A screw-driven slide needs a support that holds its gear motor above the base plate and stops the carriage at the motor end.

- Motor: 28 mm diameter, 14 mm centring boss, four M3 threads on a 22 mm circle at 45 degrees; axis 25 mm above the plate.
- Base plate: two holes for M4, 12 mm apart across the slide, 5 mm from the motor's face.
- The carriage (27 mm wide, 13 mm high) and the block on it must stop flush, 10 mm from the motor's face.
- A moving plate passes 42 mm above the base.
- Thrust along the screw: 300 N, 600 N at peak.
- Outdoor use; 300 a year.

The stop position fixes the thickness at 10 mm, and the moving plate limits the height: 40 mm leaves 2 mm under it. A width of 32 mm covers both motor and carriage.

Peak thrust tips the post by 600 × 25 = 15 N m. The two M4 screws hold this over half the foot, 5 mm, so each carries about 1,500 N. Their threads go 7.5 mm deep into the foot and end below the motor's screw holes.

The carriage side must be flat, so the M3 heads sit in counterbores 3.5 mm deep. A 14 mm bore centres the motor.

It is a small block with holes from three sides, so it is milled from sawn 6061-T6 and anodised. An angle bent from sheet would flex at the bend under the tipping load.

The part in build123d (millimetres):

```python
"""Large motor post."""

from collections import namedtuple
from math import cos, radians, sin
from build123d import *

PITCH = {2.5: 0.45, 3: 0.5, 4: 0.7, 5: 0.8, 6: 1, 8: 1.25}  # ISO 261 coarse
CLEAR = {2.5: 2.9, 3: 3.4, 4: 4.5, 5: 5.5, 6: 6.6}  # ISO 273 medium
CAP_HEAD = {2.5: 4.5, 3: 5.5, 4: 7, 5: 8.5, 6: 10}  # ISO 4762
LEAD_IN_SIZE = 0.5
Family = namedtuple("Family", "name rail rail_pitch screw carriage holes axis top post feet motor lead")
Motor = namedtuple("Motor", "d length boss pcd screw shaft")
MOTOR_28 = Motor(28, 80, 14, 22, 3, 8)
LARGE = Family("Large", (12, 8), 25, 4, (46, 27, 13), (20, 20), 25, 42, (10, 32, 40), 12, MOTOR_28, 2)


def polar(r, angle, x=0, y=0):
    return x + r * cos(radians(angle)), y + r * sin(radians(angle))


def circle(pcd, angles=(45, 135, 225, 315), x=0, y=0):
    return [polar(pcd / 2, angle, x, y) for angle in angles]


def facing(normal, points):
    """Seats for holes and screws, whose z points out of the face."""
    return [Plane(p, z_dir=normal).location for p in points]


def under(z, points):
    return [Pos(x, y, z) * Rot(180, 0, 0) for x, y in points]


RIGHT = (1, 0, 0)
LEFT = (-1, 0, 0)
BELOW = (Align.CENTER, Align.CENTER, Align.MAX)


def outline(corners, radius=0):
    """A polygon with round corners; a corner may bring its own radius."""
    with BuildSketch() as sketch:
        Polygon(*[corner[:2] for corner in corners], align=None)
        for x, y, *own in corners:
            if r := own[0] if own else radius:
                fillet(sketch.vertices().sort_by_distance((x, y, 0))[0], r)
    return sketch.sketch


def drill(seats, d, depth):
    with Locations(*seats):
        Cylinder(d / 2, depth, align=BELOW, mode=Mode.SUBTRACT)


def lead_in(seats, d, size=LEAD_IN_SIZE):
    with Locations(*seats):
        Cone(d / 2, d / 2 + size, size, align=BELOW, mode=Mode.SUBTRACT)


def seat(seats, d, depth):
    """A reamed or bored hole with its lead-in."""
    drill(seats, d, depth)
    lead_in(seats, d)


def tapped(seats, size, depth, blind=True):
    drill(seats, size, depth)
    if blind:
        drill(seats, size - PITCH[size], depth + 3 * PITCH[size])


def cleared(seats, size, depth, counterbore=0):
    drill(seats, CLEAR[size], depth)
    if counterbore:
        drill(seats, CAP_HEAD[size] + 0.5, counterbore)


family = LARGE

(t, w, h), motor = family.post, family.motor
with BuildPart() as post:
    extrude(Plane.YZ * outline([(-w / 2, 0, 0), (w / 2, 0, 0), (w / 2, h), (-w / 2, h)], 5), t, dir=RIGHT)
    seat(facing(LEFT, [(0, 0, family.axis)]), motor.boss, t)
    cleared(facing(RIGHT, [(t, y, z) for y, z in circle(motor.pcd, y=family.axis)]), motor.screw, t, counterbore=motor.screw + 0.5)
    tapped(under(0, [(t / 2, -family.feet / 2), (t / 2, family.feet / 2)]), family.screw, 7.5)

result = post.part
```
